Background: an open display crate has long sides built of spaced horizontal strips. This is the lowest strip on each side, and it carries the floor.

Requirements, with heights from the crate's base:
- Rests on the base line; the next strip starts at 48 mm. The gap between them must be 10 to 30 mm.
- Crosses the ends of two upright end walls, each 7 mm thick, whose outer faces are 406 mm apart. It finishes flush with those faces.
- Upright corner strips will cover both of its end faces.
- Holds the long edge of a 4 mm plywood floor, which is glued to it. The floor's underside is at 8 mm, and its edge reaches 3 mm past this part's inner face.
- Carries 100 N from the floor, spread along its length, at the crate's proof load.
- Used in dry rooms and handled with bare hands.
- 40,000 needed a year; low cost.

The floor's load makes this a beam on edge, 392 mm between the end walls. I take pine strip, 36 x 7 mm with the grain lengthwise, which leaves a 12 mm gap above.

A groove holds the floor from below, so no fastener is pulled along its length. It is 4.3 mm wide, for the 4 mm floor and its glue, and 3.5 mm deep, so the floor's edge stops 0.5 mm short of the bottom. Nearly 8 mm of wood stays below it as a lip. A 0.5 mm chamfer at the mouth guides the floor in.

The groove runs right through, because the corner strips hide its ends. A moulder can then plane the strip, round its edges by 1 mm and groove it in one pass, before it is crosscut to 406 mm.

Bending gives about 3.5 MPa along the grain, which is low. The 3.5 mm of wood behind the groove is the weak place, as the glued floor tries to bend it across the grain. That needs a load test.

CAD program (FreeCAD, mm):

```python
"""Bottom slat, lying flat: heights from the crate's base run along y, and the outer face is at z = 0."""

import FreeCAD as App
import Part
from FreeCAD import Vector

LENGTH = 420
BOARD_T = 7  # all pine is planed to one thickness
EDGE_R = 1  # long edges; the sanded sawn ends are drawn square
SLAT_W = 36
FLOOR_T = 4  # its face grain runs from slat to slat
FLOOR_Z = 8  # its underside
GROOVE_DEPTH = 3.5  # for the floor, in all four walls
FIT, LEAD_IN = 0.3, 0.5  # glue room and chamfer of the bottom slats' groove
BODY_L = LENGTH - 2 * BOARD_T
SLAT_L = BODY_L
GROOVE_RISE = FLOOR_Z + FLOOR_T / 2
SLAT_GROOVE_W = FLOOR_T + FIT


def make_slat():
    board = Part.makeBox(SLAT_L, SLAT_W, BOARD_T, Vector(-SLAT_L / 2, 0, 0))
    long_edges = [e for e in board.Edges if e.BoundBox.XLength > SLAT_L / 2]
    return board.makeFillet(EDGE_R, long_edges)


x = -SLAT_L / 2
y1 = GROOVE_RISE - SLAT_GROOVE_W / 2
y2 = GROOVE_RISE + SLAT_GROOVE_W / 2
groove_profile = Part.makePolygon(
    [
        Vector(x, y1 - LEAD_IN, BOARD_T),  # the groove's mouth
        Vector(x, y1, BOARD_T - LEAD_IN),
        Vector(x, y1, BOARD_T - GROOVE_DEPTH),
        Vector(x, y2, BOARD_T - GROOVE_DEPTH),
        Vector(x, y2, BOARD_T - LEAD_IN),
        Vector(x, y2 + LEAD_IN, BOARD_T),
        Vector(x, y1 - LEAD_IN, BOARD_T),
    ]
)
groove = Part.Face(groove_profile).extrude(Vector(SLAT_L, 0, 0))

slat = make_slat().cut(groove)

result = slat
Part.show(result)
```
